Design the shaft that joins motor rotor, sun gear and encoder magnet in a robot's joint drive. Positions run backward from the rear face of the front bearing.

- Front bearing 8 x 12 x 3.5, from -3.5 to 0; rear bearing of the same size, from 12.7 to 16.2. Inner rings are 9.2 mm across.
- Rotor ring: 17 mm bore, from 0.2 to 12.2 (in some drives only to 5.2), with a recess 19.2 mm across in its first millimetre.
- Sun gear: steel stem 3.98 mm across, ending at 5.0, with a 1.55 mm cross hole at 3.2; its shoulder rests at -3.8.
- Magnet 6 x 2, rear face at 16.2, read by a sensor behind it; nothing near may disturb its field.
- Torque 0.33 N m rated, 0.8 N m peak, both ways; up to 1,800 rpm.
- 1,700 a year.

The magnet sits inside the rear journal, so the shaft must not be magnetic. That alone doesn't leave the field undisturbed: the rear bearing's steel rings surround the magnet, 1 mm away. Being round, they hardly turn its field, but they weaken it considerably. Before the magnet's grade is settled, the field must be measured at the sensor's place with the bearing on, and a stronger magnet of the same size taken if it falls below the sensor's minimum. 7075-T6 aluminium is strong enough for the thin wall there: a 6.05 mm pocket in an 8 mm journal leaves about 1 mm. The shaft is turned from bar.

The rotor slides onto a 16.97 mm seat and is bonded. A 19 mm collar, 0.8 thick, stops it and disappears in the rotor's recess, so it takes no length. Shoulders of 9.2 mm meet only the bearings' inner rings.

The sun's stem is slipped into a 4 mm bore and bonded. A press fit would swell the front journal around it. A 1.5 mm steel pin through shaft and stem secures the bond: at 0.8 N m it takes 0.8 / 0.004 = 200 N at each shear plane, or 113 MPa. The pin lies under the rotor ring, even the short one, so it can't come out.

CAD program (CadQuery, mm):

```python
"""Rotor shaft. Aluminium, so that it leaves the encoder magnet's field alone. The sun is slipped in, bonded and pinned, and so doesn't swell the journal.

The front bearing's rear face, from which the brief counts, lies at z = -27.8; backward is toward -z."""

import cadquery as cq

LEAD_IN = 0.3
CROSS_PIN = (1.5, 16)
CROSS_PIN_Z = -31
STATOR_Z = -28
STACK = 12
ROTOR_BORE = 17
ROTOR_COLLAR = (19, -29)
SUN_STEM = 4
SUN_SEAT = -33
MR128 = (8, 12, 3.5, 9.2)
FRONT_BEARING_Z = -27.8
REAR_BEARING_Z = -44
SHAFT_FRONT = -24
SHAFT_END = -43.5
MAGNET_D, MAGNET_H, MAGNET_Z = 6, 2, -44


def turn(profile):
    """Revolves (diameter, z) corners about z."""
    return cq.Workplane("XZ").polyline([(d / 2, z) for d, z in profile]).close().revolve(360, (0, 0), (0, 1))


C = 2 * LEAD_IN  # what a lead-in chamfer takes off a diameter
ROTOR_SEAT, SEAT_END = ROTOR_BORE - 0.03, STATOR_Z - STACK + 0.5
ROTOR_SHAFT = [(0, SUN_SEAT - 1.7), (SUN_STEM - 0.2, SUN_SEAT - 1), (SUN_STEM - 0.2, SUN_SEAT), (SUN_STEM, SUN_SEAT), (SUN_STEM, SHAFT_FRONT), (MR128[0] - C, SHAFT_FRONT), (MR128[0], SHAFT_FRONT - LEAD_IN),
               (MR128[0], FRONT_BEARING_Z), (MR128[3], FRONT_BEARING_Z), (MR128[3], STATOR_Z - 0.2), (ROTOR_COLLAR[0], STATOR_Z - 0.2), ROTOR_COLLAR, (ROTOR_SEAT, ROTOR_COLLAR[1]),
               (ROTOR_SEAT, SEAT_END + LEAD_IN), (ROTOR_SEAT - C, SEAT_END), (MR128[3], SEAT_END), (MR128[3], REAR_BEARING_Z + MR128[2]), (MR128[0], REAR_BEARING_Z + MR128[2]),
               (MR128[0], SHAFT_END + LEAD_IN), (MR128[0] - C, SHAFT_END), (MAGNET_D + 0.05, SHAFT_END), (MAGNET_D + 0.05, MAGNET_Z + MAGNET_H), (0, MAGNET_Z + MAGNET_H)]


def cross_hole():
    return cq.Workplane("YZ", origin=(0, 0, CROSS_PIN_Z)).circle((CROSS_PIN[0] + 0.05) / 2).extrude(ROTOR_BORE / 2, both=True)


result = turn(ROTOR_SHAFT).cut(cross_hole())
```
